A folding propeller has two blades, each turning on a bolt with a 6 mm ground shoulder. The hub holds the lower end of each shoulder; your part holds the upper end, so that the bolts don't lean.

Measured from the rotor axis, the bolts stand at 33 mm on either side. Two posts, 9 mm across with M3 threads, stand at 16 mm and end flush with your part's underside. The bolt shoulders allow exactly 4 mm of thickness under their 10 mm heads. Springs 12.5 mm across press up from below round each bolt with 140 N.

At 3,800 rpm each blade pulls outward with 1.6 kN, of which up to 0.7 kN reaches this part. It spins, so keep it light and symmetrical. 4,000 a year, used outdoors.

The two pulls oppose each other, so this is a tie bar: flat 6061-T6, 4 mm thick as the shoulders ask, cut by laser and anodised.

The ends are 18 mm round, which leaves 12 mm of metal beside each 6 mm hole, or 0.7 kN / 48 mm² = 15 MPa. Between them the bar is 14 mm wide, blended in with 6 mm radii. A slot 18 x 7 mm in the middle takes out weight and leaves the smallest section, 7 x 4 mm, at 25 MPa.

A laser edge is too rough to seat a ground shoulder. The two bolt holes are therefore finished on the mill, to H7 and within 0.025 mm of position, because both bolts must also find their seats in the hub. The two 3.4 mm holes over the posts have play, so the bolts alone decide where the strap lies.

The part in build123d (millimetres):

```python
"""Hub strap."""

from build123d import *

CLEAR = {3: 3.4, 4: 4.5}
PIVOT_R = 33
PIVOT_D = 6
HUB_W = 18
POST_X = 16
STRAP_T = 4

with BuildPart() as strap:
    with BuildSketch() as outline:
        with Locations((-PIVOT_R, 0), (PIVOT_R, 0)):
            Circle(HUB_W / 2)
        Rectangle(2 * PIVOT_R, HUB_W - 4)
        fillet(outline.vertices().filter_by(lambda v: abs(v.X) < PIVOT_R and abs(v.Y) > 1), 6)
        SlotOverall(18, 7, mode=Mode.SUBTRACT)
        with Locations((-PIVOT_R, 0), (PIVOT_R, 0)):
            Circle(PIVOT_D / 2, mode=Mode.SUBTRACT)
        with Locations((-POST_X, 0), (POST_X, 0)):
            Circle(CLEAR[3] / 2, mode=Mode.SUBTRACT)
    extrude(amount=STRAP_T)

result = strap.part
```
